- Supports one end of the shaft on which a bag gripper's jaw swings.
- Datum: shaft axis, at the shaft's shoulder. Outward is positive.
- Bearing: 20 x 42 x 12 mm, sealed, with its inner ring against the shoulder.
- A swing arm turns with the shaft from 28 mm outward.
- Mounting plate: its underside is 38 mm above the axis. Two M8 screws come down through it, 22 mm to each side of the axis and 11 mm outward.
- Radial load up to 1.3 kN, from cylinder, lock and bag.
- End load up to 600 N outward, when the robot swings with the bag pointing along its arm.
- Cement and feed dust.
- Four per robot, 800 a year.

The end load settles which way the seat faces. It opens inward, so the shaft's shoulder pushes the bearing against the seat's floor and no circlip is needed.

The block is 22 mm thick, which leaves 6 mm to the swing arm. The bearing takes 12 mm of that, and 10 mm remains as floor. A 36 mm hole through the floor leaves a 3 mm ledge under the outer ring and clears the turning shaft.

Outside, a 33 mm radius gives 12 mm of wall round the bearing, and straight sides run up to the plate. The M8 threads are 17 mm deep, two diameters, because they are in aluminium.

6061-T6 keeps the gripper light, and these loads are small for it. Milling holds the bearing's press fit and squares the seat to the mounting face. Anodising protects the rest, but damp cement dissolves it, so the dust must be brushed off dry.

The part in build123d (millimetres):

```python
"""Bearing block.

Z runs inward along the shaft's axis from the block's outer face, so the shaft's shoulder, the brief's datum, is at z = 22. Y points up to the mounting plate.
"""

import math
from functools import cache
from build123d import *

def grid(xs, ys):
    return [(x, y) for x in xs for y in ys]


LEAD_IN = 1
CUP_GRIP = 0.025
PITCH = {3: 0.5, 4: 0.7, 5: 0.8, 6: 1, 8: 1.25, 10: 1.5, 12: 1.75, 16: 2, 20: 2.5, 24: 3}
PLATE_T = 10
RAIL = (40, 80)
RAIL_UNDER = -PLATE_T - RAIL[1]
DECK = RAIL_UNDER - PLATE_T
JAW_AXIS = (235, -138)
JAW_BEARING = (20, 42, 12)
BLOCK_T = 22
BLOCK_PITCH = 44


def around(x, y, r):
    """A node of an outline that wraps a boss."""
    return x, y, 0, r


def outline(*nodes):
    """A face of lines and arcs, anticlockwise through corners (x, y, radius) and bosses (see around)."""
    nodes = [(*n, 0, 0)[:4] for n in nodes]
    runs = []
    for a, b in zip(nodes, nodes[1:] + nodes[:1]):
        span = Vector(b[0] - a[0], b[1] - a[1])
        way = span.normalized().rotate(Axis.Z, -math.degrees(math.asin((b[3] - a[3]) / span.length)))
        out = Vector(way.Y, -way.X)
        runs.append([Vector(*a[:2]) + out * a[3], Vector(*b[:2]) + out * b[3], way])
    arcs = []
    for node, before, after in zip(nodes, runs[-1:] + runs, runs):
        back = node[2] * math.tan(math.radians(before[2].get_angle(after[2])) / 2) if node[2] else 0
        before[1], after[0] = before[1] - before[2] * back, after[0] + after[2] * back
        arcs.append([Edge.make_tangent_arc(before[1], before[2], after[0])] if node[2] or node[3] else [])
    return Face(Wire([e for arc, run in zip(arcs, runs) for e in (*arc, Edge.make_line(*run[:2]))]))


def prism(face, low, high):
    return Solid.extrude(Pos(0, 0, low) * face, (0, 0, high - low))


def turned(*profile):
    """A solid about Z from (diameter, z) or (diameter, z, corner radius)."""
    return Solid.revolve(Plane.XZ * outline(*[(p[0] / 2, *p[1:]) for p in profile]), 360, Axis.Z)


def rod(d, low, high, at=(0, 0)):
    return Solid.make_cylinder(d / 2, abs(high - low), Plane((*at, min(low, high))))


def bore(d, mouth, floor, at=(0, 0), lead=LEAD_IN):
    """The room of a machined seat, with a lead-in at its mouth."""
    way = math.copysign(lead, floor - mouth)
    return Pos(*at) * turned((0, mouth), (d + 2 * lead, mouth), (d, mouth + way), (d, floor), (0, floor))


def tapped(size, spots, mouth, end):
    """The rooms of blind tapped holes: the thread, three pitches of tap drill beyond it, and the drill's point."""
    way, core = math.copysign(1, end - mouth), size - PITCH[size]
    floor = end + way * 3 * PITCH[size]
    hole = turned((0, mouth), (size, mouth), (size, end), (core, end), (core, floor), (0, floor + way * 0.18 * core))
    return [Pos(*at) * hole for at in spots]


def cut(*rooms, on=Plane.XY):
    add([on * room for room in rooms], mode=Mode.SUBTRACT)


UPRIGHT = Plane((0, 0, 0), x_dir=(1, 0, 0), z_dir=(0, 1, 0))  # its Z points up to the mounting plate, its Y outward
BLOCK_TOP, BLOCK_R, BLOCK_HOLE = DECK - JAW_AXIS[1], 33, 36


def bearing_block_outline():
    return outline(around(0, 0, BLOCK_R), (BLOCK_R, BLOCK_TOP), (-BLOCK_R, BLOCK_TOP))


@cache
def make_bearing_block():
    with BuildPart() as block:
        add(prism(bearing_block_outline(), 0, BLOCK_T))
        cut(bore(JAW_BEARING[1] - CUP_GRIP, BLOCK_T, BLOCK_T - JAW_BEARING[2]), rod(BLOCK_HOLE, 0, BLOCK_T))
        cut(*tapped(8, grid((-BLOCK_PITCH / 2, BLOCK_PITCH / 2), (-BLOCK_T / 2,)), BLOCK_TOP, BLOCK_TOP - 17), on=UPRIGHT)
    return block.part


result = make_bearing_block()
```
